A hanging robot's foot needs a bracket that joins it to the ankle's roll drive. The ankle's centre is the datum.

The roll axis runs fore and aft. The drive's output face is 23 mm ahead, with a 10 mm spigot, eight M2 threads evenly round a 24 mm circle and a 2.5 mm dowel. The dowel stands on the same circle, midway between two threads, and straight below the axis when the foot is level. That drive can't bear much tilt, so a 35 × 46 × 5 crossed roller bearing sits round the same axis, from 23 to 28 mm ahead, flush with the front of the ankle block. The block is 60 mm wide and 52 high.

The foot plate's top is 88 mm below. It has four holes for M4, 10 mm to each side at 38 and 58 mm ahead, and two 3 mm dowel holes on the centre line at the same distances.

The foot rolls ±20 degrees. If the toe stalls on the deck, it pushes up with 220 N, 164 mm ahead. Build rate: 20 a year, for a dry laboratory.

The toe's push has to reach the large bearing without bending the drive. The bracket therefore has its own journal, 35 mm across, bonded in the bearing's inner ring. It runs on to the drive's output, which then only turns it.

In front is a disc, 48 mm across and 6 mm thick, 3 mm clear of the block. A neck 30 mm wide runs down from it. The neck is thinnest just below the disc, where the toe's moment is 220 × 130 mm = 28.6 N m. On a section of 30 × 6 mm that is 160 MPa, against about 275 at which 6061 yields. Further down, the front slopes forward and the neck thickens toward the foot.

The lower end is 36 mm wide and 35 mm long. It takes four M4 threads, 8 mm deep, and two pressed dowels. The M2 heads are sunk in the disc.

It is milled from one block, so journal and foot face stay true to each other.

The part in FreeCAD (millimetres):

```python
"""Foot bracket. Its journal reaches through the foot's bearing to the roll module's output."""

import math
import FreeCAD as App
import Part
from FreeCAD import Vector

FOOT_DROP = 88
PITCH = {2: 0.4, 2.5: 0.45, 3: 0.5, 4: 0.7, 5: 0.8, 6: 1, 8: 1.25}
CLEAR = {2: 2.4, 2.5: 2.9, 3: 3.4, 4: 4.5, 5: 5.5, 6: 6.6, 8: 9}
COUNTERBORE = {2: 4.3, 2.5: 5, 3: 6, 4: 8, 5: 9.5, 6: 11, 8: 14}
LEAD_IN = 0.4
GRIP = 0.02  # interference of a press fit
RING_BOND = 0.02

M43 = dict(out_pcd=24, out_step=22.5, screw=2, dowel=2.5, spigot=10)
BLOCK_FRONT = 28
FOOT_DISC_D, FOOT_DISC_T, FOOT_GAP = 48, 6, 3
FOOT_BEARING = (35, 46, 5)
FOOT_GRIP = 11.7
FOOT_BOLTS, FOOT_DOWELS = [(x, y) for x in (-10, 10) for y in (-58, -38)], [(0, -58), (0, -38)]


def outline(corners):
    """Edges from the first to the last of the corners (u, v) or (u, v, radius)."""
    edges = []
    last = Vector(corners[0][0], corners[0][1], 0)
    for before, corner, after in zip(corners, corners[1:], corners[2:]):
        at = Vector(corner[0], corner[1], 0)
        if len(corner) > 2:
            radius = corner[2]
            a = (Vector(before[0], before[1], 0) - at).normalize()
            b = (Vector(after[0], after[1], 0) - at).normalize()
            half = a.getAngle(b) / 2
            start = at + a * (radius / math.tan(half))
            end = at + b * (radius / math.tan(half))
            middle = at + (a + b).normalize() * (radius / math.sin(half) - radius)
            edges.append(Part.LineSegment(last, start).toShape())
            edges.append(Part.Arc(start, middle, end).toShape())
            last = end
        else:
            edges.append(Part.LineSegment(last, at).toShape())
            last = at
    edges.append(Part.LineSegment(last, Vector(corners[-1][0], corners[-1][1], 0)).toShape())
    return edges


def turned(corners):
    """Revolves corners (diameter, z) about z."""
    points = [Vector(d / 2, 0, z) for d, z in corners]
    face = Part.Face(Part.makePolygon(points + points[:1]))
    return face.revolve(Vector(0, 0, 0), Vector(0, 0, 1), 360)


def drilled(x, y, z, d, depth):
    """A hole that runs along +z from its mouth."""
    return Part.makeCylinder(d / 2, depth, Vector(x, y, z))


# z points to -y, x points down
BLOCK_OUT = App.Placement(
    Vector(0, -(BLOCK_FRONT - FOOT_BEARING[2]), 0),
    App.Rotation(Vector(1, 0, 0), 90) * App.Rotation(Vector(0, 0, 1), -90),
)

back, (journal, _, width) = -BLOCK_FRONT - FOOT_GAP, FOOT_BEARING
front = back - FOOT_DISC_T

# The disc runs into the leg with a radius of 15 on both sides
disc_r, blend = FOOT_DISC_D / 2, 15
centre = Vector(15 + blend, -math.sqrt((disc_r + blend) ** 2 - (15 + blend) ** 2), 0)
inward = centre * (-1 / (disc_r + blend))
neck = Vector(15, centre.y, 0)
middle = centre + (inward + Vector(-1, 0, 0)).normalize() * blend
touch = centre + inward * blend
neck_l, middle_l, touch_l = [Vector(-p.x, p.y, 0) for p in (neck, middle, touch)]

face_on = outline([(-15, neck.y), (-15, -58, 30), (-18, -72, 30), (-18, -FOOT_DROP),
                   (18, -FOOT_DROP), (18, -72, 30), (15, -58, 30), (15, neck.y)])
face_on += [
    Part.Arc(neck, middle, touch).toShape(),
    Part.Arc(touch, Vector(0, disc_r, 0), touch_l).toShape(),
    Part.Arc(touch_l, middle_l, neck_l).toShape(),
]
bracket = Part.Face(Part.Wire(face_on)).extrude(Vector(0, 0, 50))
bracket.Placement = App.Placement(Vector(0, -20, 0), App.Rotation(Vector(1, 0, 0), 90))

side_on = outline([(back, 30), (front, 30), (front, -30, 40), (front - 10, -72, 7), (-66, -76, 4),
                   (-66, -FOOT_DROP), (back, -FOOT_DROP), (back, 30)])
side = Part.Face(Part.Wire(side_on)).extrude(Vector(0, 0, 60))
side.Placement = App.Placement(Vector(-30, 0, 0), App.Rotation(Vector(1, 1, 1), 120))
bracket = bracket.common(side)

journal_d = journal - RING_BOND
stub = turned([(0, 0), (journal_d - 2 * LEAD_IN, 0), (journal_d, LEAD_IN), (journal_d, width),
               (journal + 3, width), (journal + 3, width + FOOT_GAP), (0, width + FOOT_GAP)])
bracket = bracket.fuse(stub.transformed(BLOCK_OUT.toMatrix())).removeSplitter()

# The bore for the output's spigot, the screw holes, and a dowel hole between them
thick = width + FOOT_GAP + FOOT_DISC_T
spigot, screw, out_r = M43["spigot"], M43["screw"], M43["out_pcd"] / 2
holes = [turned([(0, 0), (spigot + 2 * LEAD_IN, 0), (spigot, LEAD_IN), (spigot, thick), (0, thick)])]
for k in range(4):
    for way in (-1, 1):
        angle = math.radians(way * M43["out_step"] + k * 90)
        x, y = out_r * math.cos(angle), out_r * math.sin(angle)
        holes.append(drilled(x, y, 0, CLEAR[screw], FOOT_GRIP))
        holes.append(drilled(x, y, FOOT_GRIP, COUNTERBORE[screw], thick - FOOT_GRIP))
holes.append(drilled(out_r, 0, 0, M43["dowel"] + GRIP, thick))
holes = [hole.transformed(BLOCK_OUT.toMatrix()) for hole in holes]

# Threads at their major diameter; a blind one is drilled three pitches deeper
for x, y in FOOT_BOLTS:
    holes.append(drilled(x, y, -FOOT_DROP, 4, 8))
    holes.append(drilled(x, y, -FOOT_DROP, 4 - PITCH[4], 8 + 3 * PITCH[4]))
for x, y in FOOT_DOWELS:
    holes.append(drilled(x, y, -FOOT_DROP, 3 - GRIP, 5))

for hole in holes:
    bracket = bracket.cut(hole)

result = bracket.removeSplitter()
Part.show(result)
```
